Between an indexing gearbox's shaft and the customer's work dial sits this part. Heights are from the gearbox's base. The shaft's end face is at 174, with a 44.99 mm pilot down to 169, widening to 49.9 mm at 163. It has four M8 threads, 16 deep, on a 26 mm circle, and two 6 mm dowels standing 10 mm proud on a 32 mm circle, 45° from the threads. The dial, 15 mm thick with a 45 H7 bore, rests at 180 and takes six M8 screws and one 8 mm dowel on a 70 mm circle, the dowel midway between two screws. Around the part is a well 91 mm across, its rim at 178, with a shaft seal at 161. It carries 100 N m, 4.1 kN down and 3.2 kN sideways. Water runs off the dial. Make 600 a year.

The disc is 90 across and 17 thick, from 163 to 180. That leaves 0.5 mm to the well's wall, 2 mm above the seal, and lifts the dial 2 mm clear of the rim.

A 45 mm boss, 15 high, centres the dial. Four M8 x 25 screws go down through it, their heads sunk 9 mm, which leaves 12 mm of steel under each head and 13 mm of thread in the shaft. Class 12.9 screws at 42 N m give about 26 kN each; on degreased faces, friction of 0.11 carries 150 N m. The dowels fix the angle.

Below, a 45 mm recess fits the pilot and flares to 51 mm to clear the shaft's taper. Dial threads are 12 deep and blind, so water cannot run through them onto the seal.

C45 is strong enough and turns well. Boss and dial face are ground last, on an arbor in the pilot recess, so the dial runs true to the shaft. In a sharp corner between them, the wheel would leave a radius of some 0.5 mm, which can hold the dial off its face. So an undercut is turned there first, DIN 509 F 0.6 x 0.3, which goes 0.3 mm into the boss and 0.2 mm into the face. It takes up the lowest 2.5 mm of the boss; between it and the 1 mm chamfer at the top, 11.5 mm are left to centre the dial.

The model, in OpenSCAD:

```openscad
// Output flange. Screwed and dowelled to the shaft's end; with it off, the seal comes out upward.

$fn = 96;
eps = 0.01;

HEIGHT = 170;
EDGE = 1;
BREAK = 0.5;
SLIP = 0.02;

// Taps: [d, pitch, depth, drilled]
DIAL_TAP = [8, 1.25, 12, 14];

// Screw: [hole, cbore, sink]
FLANGE_SCREW = [9, 14, 9];

LARGE_BORE = 50;  // of the shaft's upper bearing, a 30210
FLANGE_D = 90;
FLANGE_Z = HEIGHT + 10;
SPIGOT_D = 45;
SPIGOT_TOP = FLANGE_Z + 15;
// Undercut DIN 509 F 0.6 x 0.3: [radius, depth in boss, depth in face, height, width from its floor]
UNDERCUT = [0.6, 0.3, 0.2, 2.5, 2.1];
UNDERCUT_D = SPIGOT_D - 2 * UNDERCUT[1];
DIAL_CIRCLE = 70;
DIAL_SCREWS = 6;
DIAL_DOWEL = [8, 0.2, 12, 14];  // a dowel hole is reamed 0.2 over its drill
FLANGE_UNDER = 163;
FLANGE_CIRCLE = 26;
PILOT_D = 45;
PILOT_Z = 169;
SHAFT_TOP = 174;
DOWEL = [6, 0.2, 11, 13];
DOWEL_CIRCLE = 32;
FLANGE_DOWEL = [DOWEL[0] + SLIP, DOWEL[1] + SLIP, DOWEL[2], DOWEL[3]];  // reamed F7, so that the dowels stay in the shaft

// Diameter and height of each corner
UNDERCUT_OUT = concat(  // lets the wheel run out between boss and dial face
    [
        [SPIGOT_D, FLANGE_Z + UNDERCUT[3]],
        [UNDERCUT_D, FLANGE_Z + UNDERCUT[3] - UNDERCUT[1] / tan(15)]
    ],
    [for (a = [180 : 15 : 270])
        [UNDERCUT_D + 2 * UNDERCUT[0] * (1 + cos(a)), FLANGE_Z - UNDERCUT[2] + UNDERCUT[0] * (1 + sin(a))]],
    [[UNDERCUT_D + 2 * UNDERCUT[4], FLANGE_Z]]
);
FLANGE_OUT = concat([
    [0, SPIGOT_TOP],
    [SPIGOT_D - 2 * EDGE, SPIGOT_TOP],
    [SPIGOT_D, SPIGOT_TOP - EDGE]
], UNDERCUT_OUT, [
    [FLANGE_D - 2 * EDGE, FLANGE_Z],
    [FLANGE_D, FLANGE_Z - EDGE],
    [FLANGE_D, FLANGE_UNDER + BREAK],
    [FLANGE_D - 2 * BREAK, FLANGE_UNDER]
]);
FLANGE_IN = [
    [LARGE_BORE + 1, FLANGE_UNDER],
    [PILOT_D, PILOT_Z + BREAK],
    [PILOT_D, SHAFT_TOP],
    [0, SHAFT_TOP]
];

// The half section of a turned piece.
module half_section(rows) {
    polygon([for (row = rows) [row[0] / 2, row[1]]]);
}

// A screw's hole and counterbore below z = 0, through the given thickness.
module counterbore(screw, through) {
    translate([0, 0, -through - eps])
        cylinder(d = screw[0], h = through + 2 * eps);
    translate([0, 0, -screw[2]])
        cylinder(d = screw[1], h = screw[2] + eps);
}

// What drill and tap take out below z = 0.
module tapped(tap) {
    core = (tap[0] - tap[1]) / 2;
    rotate_extrude()
        polygon([
            [0, eps],
            [0, -tap[3] - core * tan(20)],
            [core, -tap[3]],
            [core, -tap[2]],
            [tap[0] / 2, -tap[2]],
            [tap[0] / 2, eps]
        ]);
}

module polar(diameter, count, start = 0) {
    for (i = [0 : count - 1])
        rotate([0, 0, start + i * 360 / count])
            translate([diameter / 2, 0, 0])
                children();
}

difference() {
    rotate_extrude($fn = 192)
        half_section(concat(FLANGE_OUT, FLANGE_IN));

    translate([0, 0, FLANGE_Z])
        polar(DIAL_CIRCLE, DIAL_SCREWS)
            tapped(DIAL_TAP);

    translate([0, DIAL_CIRCLE / 2, FLANGE_Z])
        tapped(DIAL_DOWEL);

    translate([0, 0, SPIGOT_TOP])
        polar(FLANGE_CIRCLE, 4, 45)
            counterbore(FLANGE_SCREW, SPIGOT_TOP - SHAFT_TOP);

    translate([0, 0, SHAFT_TOP])
        rotate([0, 180, 0])
            polar(DOWEL_CIRCLE, 2)
                tapped(FLANGE_DOWEL);
}
```
